Your part drives the brush roller of a robot vacuum. It is the last gear in a closed box and reaches out through the wall to turn the roller, which owners pull off endwise to remove hair.

Measure from the box floor, positive into the box. The driving pinion has 19 teeth of module 0.7, 20°, shifted +0.3, and lies 17.15 mm from the roller's axis, between 0.8 and 6.8 mm. The wheel on the pinion's shaft is 36 mm across and turns from 6.8 mm up. A 688 ball bearing (8 x 16 x 5 mm) sits in the wall from -0.2 to -5.2 mm. The roller's end face is at -6.7 mm, and its square socket is 6.2 mm wide and 8.5 mm deep.

The roller turns at 1,200 rpm with 0.05 N·m, 0.1 N·m at peak. One per robot, 300,000 a year.

The 36 mm wheel reaches 18 mm from its own shaft, past the roller's axis at 17.15 mm. No pin or bearing can stand above this gear, so it hangs from the ball bearing alone, and the roller steadies its far end.

From the pinion, 17.15 mm at module 0.7 gives 49 teeth, so the gear has 30, shifted -0.3. A 10 mm shoulder meets the bearing's inner ring, and an 8.04 mm journal presses into it.

The journal ends in a 6 mm square, 8.3 mm long. It engages the roller by 8 mm with 0.1 mm a side, close enough to run quietly and loose enough to pull off by hand. Its end is tapered to find the socket.

It is injection moulded in acetal, which slides well in the socket. The tooth load is only 0.1/0.0105 = 9.5 N. A 4 mm core through the journal and 2.8 mm in the square leave walls of 2 and 1.6 mm, so that neither sinks out of true.

The journal's end chamfer is only 0.1 mm, so that the square's corners don't catch in the mould. They reach 3.91 mm from the axis, and the chamfer leaves 3.92 mm beneath them; one of 0.3 mm would leave only 3.72 mm, an undercut of 0.19 mm. At 7.84 mm across, the journal's end still enters the bearing's 8 mm bore freely.

The model, in CadQuery:

```python
"""Roller gear. Its hub sits in a 688 bearing and ends in the square that drives the roller.

z = 0 is the gear's inner face, 5.2 mm above the box floor, and z runs out through the wall: a height h above the floor is z = 5.2 - h.
"""

import math
import cadquery as cq

DRAFT = 0.6  # walls of 3 mm and less go without the usual draft
GEAR_GAP = 0.8
GEAR_W = 4.4
GEAR_SHIFT = 0.3
BACKLASH = 0.15
BRUSH_STAGES = [(0.7, 12, 50), (0.7, 19, 30)]  # 6.6 to 1
DOG, DOG_L, DOG_R = 6, 8.3, 0.8  # square drive: width, length and corner radius; the roller slides off it endwise


def polar(r, angle):
    return r * math.cos(math.radians(angle)), r * math.sin(math.radians(angle))


def plate(length, width, r):
    return cq.Sketch().rect(length, width).vertices().fillet(r)


def teeth(module, count, shift):
    """Involute teeth of 20 degrees; the first points along +x."""
    angle, pitch_r = math.radians(20), module * count / 2
    base, root, tip = pitch_r * math.cos(angle), pitch_r - module * (1.25 - shift), pitch_r + module * (1 + shift)

    def half(r):
        roll = math.acos(min(base / r, 1))
        return math.degrees((math.pi / 2 + 2 * shift * math.tan(angle) - BACKLASH / 2) / count + math.tan(angle) - angle - math.tan(roll) + roll)

    radii = (root, (max(base, root) + tip) / 2, tip)
    outline = cq.Workplane("XY")
    for k in range(count):
        middle = 360 * k / count
        rise, fall = ([polar(r, middle + way * half(r)) for r in radii] for way in (-1, 1))
        outline = outline.lineTo(*rise[0]) if k else outline.moveTo(*rise[0])
        outline = outline.threePointArc(rise[1], rise[2]).lineTo(*fall[2]).threePointArc(fall[1], fall[0])
    return outline.close()


def toothed_wheel(stage, hub_d):
    """A gear from z = 0, cored out between hub and rim."""
    module, _, count = stage
    core = cq.Workplane("XY").circle((module * (count - 3.1) - 2.8) / 2).circle(hub_d / 2).extrude(GEAR_W - 2)
    return teeth(module, count, -GEAR_SHIFT).extrude(GEAR_W).cut(core)


shoulder, end = GEAR_W + 1, GEAR_W + GEAR_GAP + 6.4

gear = (
    toothed_wheel(BRUSH_STAGES[-1], 9)
    .faces(">Z").workplane().circle(10 / 2).extrude(shoulder - GEAR_W)
    .faces(">Z").workplane().circle(8.04 / 2).extrude(end - shoulder)
    .faces(">Z").edges().chamfer(0.1)  # a larger chamfer would undercut the square's corners
)

# square drive with a tapered tip
gear = (
    gear
    .faces(">Z").workplane().placeSketch(plate(DOG, DOG, DOG_R)).extrude(DOG_L - 0.6, taper=DRAFT)
    .faces(">Z").workplane().placeSketch(plate(DOG - 0.17, DOG - 0.17, DOG_R)).extrude(0.6, taper=35)
)

# stepped bore, open at the inner face
gear = (
    gear
    .cut(cq.Workplane("XY").circle(4 / 2).extrude(end - 1.5, taper=DRAFT))
    .cut(cq.Workplane("XY").workplane(offset=end - 1.5).circle(2.8 / 2).extrude(DOG_L, taper=DRAFT))
)

result = gear
```
